The lid of a drone's electronics body must keep out dust and splashing rain (IP54) from -20 to +45 °C. Please design its seal; 40 a year.

Everything is measured from the centre of the octagonal lid, which is 535 mm across the flats with 10 mm corner radii. Under it stand sheet walls 1.2 mm thick, 530 mm across their outer faces, whose top edges stop 2 mm below the lid. On four of the eight sides the wall is interrupted by a metal block. Each block has a rebate 2 mm deep, from 261.25 to 267.75 mm out, for the seal to pass through.

Eight posts hold the lid toward its corners, 275 mm out; six are 8 mm in diameter and two 12 mm. Stay clear of them. The lid comes off for repairs and must go back without the seal being laid again.

A thin sheet edge needs a soft seal that it can sink into, so I use closed-cell foam, 3 mm thick and squeezed to the 2 mm gap. One third of squeeze also takes up small differences between wall tops and rebates.

The ring is 6 mm wide, from 261.5 to 267.5 mm out. The wall's edge runs close to its middle, with 2.3 mm of foam inside and 2.5 mm outside. In the rebates 0.25 mm is left on either side. At the corners the inner edge has a 4 mm radius and the ring stays 1.4 mm clear of the thicker posts and 3.4 mm clear of the others.

It is laser-cut as one closed ring, because any butt joint would be a place to leak. The foam is self-adhesive and stays on the lid when that is lifted.

The model, in CadQuery:

```python
"""Lid gasket. Runs unbroken round the lid's edge, over the walls and through the metal blocks' rebates."""

import math

import cadquery as cq

HUB_FLAT = 267.5  # centre to each side of the octagon
HUB_CORNER = 10
FOAM_T = 3
FOAM_W = 6


def octagon(flat, radius):
    return (
        cq.Workplane("XY")
        .polygon(8, 2 * flat / math.cos(math.pi / 8))
        .extrude(FOAM_T)
        .rotate((0, 0, 0), (0, 0, 1), 22.5)
        .edges("|Z")
        .fillet(radius)
    )


gasket = octagon(HUB_FLAT, HUB_CORNER).cut(octagon(HUB_FLAT - FOAM_W, HUB_CORNER - FOAM_W))

result = gasket
```
